A robot's gripper holds file boxes between two long fingers, and this part carries the right-hand one on a slide. With x = 0 at the gripping face, y = 0 on the drive pinion's axis and z = 0 on the mounting face of two slide blocks above (centres x = 17 and −18, y = 31.5 mm; M3 threads at ±7.5, ±10 mm), a rack 8 mm square lies on the same face at y = 9 to 17 mm with M3 threads at x = 7 and 30 mm, and a second rack passes over at y = −9 to −17 mm. The finger's outer face crosses y = 0 at x = 17.5 mm, toed in by 0.4° toward −y, with M4 threads at y = ±9, z = −26 and −42 mm; up to 120 N acts 159 mm below and 226 mm ahead, a stop waits at x = 36.6 mm, the opposite jaw comes to x = −7 mm between y = −18 and 16.5 mm and its tail to x = 20 mm between y = −45 and −18 mm, and 100 are needed a year.

The finger's long lever twists whatever holds it, so plate and leg are one piece, milled from a 6061 block in two holdings on a five-axis mill. A bolted angle would add a joint where the moment is largest.

The plate is 13 mm thick. It spans both slide blocks with eight M3 screws, and two more hold the rack. A tail at y = 18 to 45 mm reaches x = −30 mm for the second block; it passes beside the opposite jaw. Elsewhere the plate ends at x = −3 mm, 4 mm short of the opposite jaw when shut; the 7 mm radius at the tail's root comes closer, to 0.7 mm from that jaw's corner, and so does the plate's edge at y = −16.5 mm, to 1.5 mm from that jaw's tail.

The leg is 9 × 32 mm. At its root, bending gives 120 × 146 / (32 × 9² / 6) = 41 MPa, and the twist about 38 MPa of shear. Both are modest for 6061-T6.

The leg itself is milled at 0.4°, so the finger bolts on flat and needs no shim. The plate's top is 1.5 mm lower under the second rack, which therefore runs free. Its outer end lies at 36.6 mm and meets the stop.

CAD program (build123d, mm):

```python
"""Jaw."""

import math
from functools import cache
from build123d import *

CLEAR = {2: 2.4, 2.5: 2.9, 3: 3.4, 4: 4.5, 5: 5.5, 6: 6.6, 8: 9}
ADAPTOR_T = 8
BODY_L = 150
BODY_H = 100
BODY_Y = 20
BODY_Z = -ADAPTOR_T - BODY_H
END_COVER_GAP = 1.6
GUIDE_Y = 31.5
GUIDE_H = 13
SLIDER_X = (17, -18)
SLIDER_HOLES = [(x, y) for x in (-7.5, 7.5) for y in (-10, 10)]
SLIDER_SCREWS = [(middle + x, GUIDE_Y + y) for middle in SLIDER_X for x, y in SLIDER_HOLES]
MODULE = 1
PINION_TEETH = 20
RACK_W = 8
RACK_SCREWS = (7, 30)
OPENING_MAX = 80
JAW_T, JAW_LEG, JAW_LEG_W, JAW_EDGE, JAW_TAIL, JAW_RELIEF = 13, 9, 32, -3, -30, (8, 1.5)
FINGER_T, FINGER_SCREW_Y, FINGER_SCREW_Z, BLADE_T, PAD_T = 12, 9, (-147, -163), 3, 1
BLADE_TIP = -235
PAD_L = 36
PAD_BACK = 11
TOE_IN = 0.4  # degrees: the pads meet a box first, and the blades' heels only once the blades have sprung
LEG_X = PAD_T + BLADE_T + FINGER_T + round((BODY_Y - BLADE_TIP - PAD_BACK - PAD_L) * math.tan(math.radians(TOE_IN)), 1)
X = Vector(1, 0, 0)
Z = Vector(0, 0, 1)
STANDING = (Align.CENTER, Align.CENTER, Align.MIN)
CUT = Mode.SUBTRACT


def sin(degrees):
    return math.sin(math.radians(degrees))


def cos(degrees):
    return math.cos(math.radians(degrees))


def tan(degrees):
    return math.tan(math.radians(degrees))


def polar(r, angle, z=0):
    return Vector(r * cos(angle), r * sin(angle), z)


def at_level(spots, z):
    return [Vector(x, y, z) for x, y in spots]


def outline(*corners):
    """A face through corners (u, v) or (u, v, radius)."""
    edges, ends = [], []
    for k, corner in enumerate(corners):
        before, here, after = (Vector(*c[:2]) for c in (corners[k - 1], corner, corners[(k + 1) % len(corners)]))
        a, b = (before - here).normalized(), (after - here).normalized()
        radius, half = (corner[2] if len(corner) > 2 else 0), a.get_angle(b) / 2
        ends.append((here + a * (radius / tan(half)), here + b * (radius / tan(half))) if radius else (here, here))
        if radius:
            edges.append(Edge.make_three_point_arc(ends[-1][0], here + (a + b).normalized() * (radius / sin(half) - radius), ends[-1][1]))
    edges += [Edge.make_line(p[1], q[0]) for p, q in zip(ends, ends[1:] + ends[:1]) if (p[1] - q[0]).length > 1e-6]
    face = Face(Wire(edges))
    return face if face.normal_at().Z > 0 else -face


def prism(face, plane, start, end, mode=Mode.ADD):
    """Extrudes a face on plane, between two levels along its normal."""
    extrude(plane.offset(start) * face, end - start, dir=plane.z_dir, mode=mode)


def block(x, y, z, mode=Mode.ADD, r=0):
    """A block between two values of x, y and z, its upright edges rounded."""
    prism(outline((x[0], y[0], r), (x[1], y[0], r), (x[1], y[1], r), (x[0], y[1], r)), Plane.XY, *z, mode)


def rounded(u, v, w, h, r):
    return outline(*[(u + a * w / 2, v + b * h / 2, r) for a, b in ((-1, -1), (1, -1), (1, 1), (-1, 1))])


def pegs(spots, way, d, length, mode=Mode.ADD):
    with Locations(*[Plane(Vector(p), z_dir=way) for p in spots]):
        Cylinder(d / 2, length, align=STANDING, mode=mode)


def holes(spots, way, d, depth):
    pegs(spots, way, d, depth, CUT)


SLIDER_Z = BODY_Z - GUIDE_H
PITCH_R = MODULE * PINION_TEETH / 2
JAW_END = (BODY_L - OPENING_MAX) / 2 + END_COVER_GAP  # meets the stop when the jaws are fully open


def jaw_outline():
    y, near, back, inner, outer = JAW_RELIEF[0], -JAW_LEG_W / 2 - 0.5, LEG_X + JAW_LEG + 0.5, GUIDE_Y - 13.5, GUIDE_Y + 13.5
    return outline((JAW_EDGE, near), (back, near), (back, y, 7), (JAW_END, y, 2), (JAW_END, outer, 2), (JAW_TAIL, outer, 2), (JAW_TAIL, inner, 2), (JAW_EDGE, inner, 7))


FINGER_SCREWS = [(s * FINGER_SCREW_Y, z) for s in (-1, 1) for z in FINGER_SCREW_Z]


def jaw(toe):
    """x = 0 is the gripping face, y = 0 the pinion's axis, z = 0 lies on the slider; the leg carries the finger, and is turned by toe."""
    leg = Plane(X * LEG_X, polar(1, toe), Z)
    with BuildPart() as part:
        prism(jaw_outline(), Plane.XY, -JAW_T, 0)
        prism(rounded(JAW_LEG / 2, 0, JAW_LEG, JAW_LEG_W, 0), leg, FINGER_SCREW_Z[1] - SLIDER_Z - 7, -JAW_T)
        block((JAW_EDGE, JAW_END), (-20, JAW_RELIEF[0]), (-JAW_RELIEF[1], 0), CUT)  # clears the other rack
        holes(at_level(SLIDER_SCREWS + [(x, PITCH_R - MODULE + RACK_W / 2) for x in RACK_SCREWS], 0), -Z, CLEAR[3], JAW_T)
        holes([leg.from_local_coords((0, y, z - SLIDER_Z)) for y, z in FINGER_SCREWS], leg.x_dir, CLEAR[4], JAW_LEG)
    return part.part


@cache
def make_jaw():
    return jaw(-TOE_IN)


result = make_jaw()
```
